In a robot's wrist, a ball bearing 30 × 47 × 9 sits flush in the end of a reducer's output. Something has to stop its outer ring from creeping out forward.
- The wrist housing closes over this end with a round recess, 130 mm in diameter, concentric with the bearing. It leaves 3.25 mm between the reducer's end face and the recess floor. The gear room opens through that floor, 80 × 96 mm, with its nearest edges 40 mm from the bearing's axis, so only a rim of floor is left.
- A sleeve of 35 mm outside diameter turns with the shaft through the middle, at up to 4,800 rpm.
- Gear thrust goes the other way. Forward, the bearing sees only the weight of shaft and gear, about 50 N, when the arm points down.
- The space holds gear oil.
- 100 a year.

With 50 N to hold, a loose disc trapped between the two housings is enough, and it needs no screws. I cut it on the laser from 3 mm DC01 sheet, which is flat enough as delivered.

- The outside is 129.4 mm, so it drops into the 130 mm recess and centres itself within 0.3 mm. It rests on the floor's rim and bridges the opening; 50 N bends it by less than 0.05 mm.
- At 3 mm thick it has 0.25 mm of play in the gap. It can't hold the housings apart when they are screwed together.
- The 42 mm hole covers the outer ring by 2.5 mm all round and clears the turning sleeve by 3.5 mm.

The model, in CadQuery:

```python
"""Bearing keeper. It lies in the wrist housing's recess (NECK_PILOT is its diameter), and keeps the shaft's bearing in the reducer's output."""

import cadquery as cq

NECK_PILOT, KEEPER_T = 130, 3

result = (
    cq.Workplane("XY")
    .circle((NECK_PILOT - 0.6) / 2)
    .circle(42 / 2)
    .extrude(KEEPER_T)
)
```
